The supply transformer of our motor drive needs insulation between its primary and the auxiliary winding that is wound over it.

The primary's outer layer is a rounded square, 11.1 mm across and 13 mm long. It lies midway between two flanges 15.6 mm apart. The auxiliary goes straight on top, also 13 mm long. The primary's ends, 0.2 mm thick, must run out between your part and a flange. The auxiliary's, 0.315 mm thick, lead away outside your part.

The auxiliary is tied to the link's minus. The primary's switched end reaches 778 V from the link plus 147 V of flyback voltage. Two more layers and the core follow outside, so you have 0.2 mm of thickness at most. The air around the transformer can reach 80 °C. We build 20,000 drives a year, with one of these in each.

This layer has to hold 778 + 147 = 925 V between two windings, in no more than 0.2 mm.

It is insulating tape, wound in place on the primary. A moulded sleeve could not pass the flanges, and a wall this thin would be hard to fill.

- **Thickness:** 0.15 mm. At 925 V that is 925 / 0.15 = 6.2 kV/mm, to be proved by a voltage test.
- **Length:** 14.6 mm over a 13 mm winding, so the tape laps 0.8 mm past each end. Tape of the winding's own length would leave the end turns of both windings facing each other round its edge.
- **Gap to the flanges:** 0.5 mm at each end. The primary's 0.2 mm wire runs out there; tape that filled all 15.6 mm would block it.

The tape follows the rounded square of the winding below, so the auxiliary gets an even bed 11.4 mm across.

CAD program (CadQuery, mm):

```python
"""Inner tape.

Its axis runs along Y, 11.5 above the face of the transformer's circuit board (Z = 0); Y = 0 is midway between the flanges.
"""

import cadquery as cq

FLYBACK_Z = 11.5
FORMER_BORE = 7.6
FORMER_T = 1
TAPE_L = 14.6
TAPE = 0.15
LAYERS = (0.3, 0.3, 0.4, 1.9)  # their builds, from the tube outward: the primary runs out in the first and back in the second


def around_leg(gap, length):
    """A rounded bar as large as the former's tube, or as what is wound so far above it."""
    size = FORMER_BORE + 2 * (FORMER_T + gap)
    return (
        cq.Workplane("XY", origin=(0, 0, FLYBACK_Z))
        .box(size, length, size)
        .edges("|Y")
        .fillet(FORMER_T + gap)
    )


def under_layer(layer):
    """How far above the former's tube a layer starts."""
    return sum(LAYERS[:layer]) + layer * TAPE


def sleeve(inner, build, length):
    return around_leg(inner + build, length).cut(around_leg(inner, length))


layer = 2

result = sleeve(under_layer(layer) - TAPE, TAPE, TAPE_L)
```
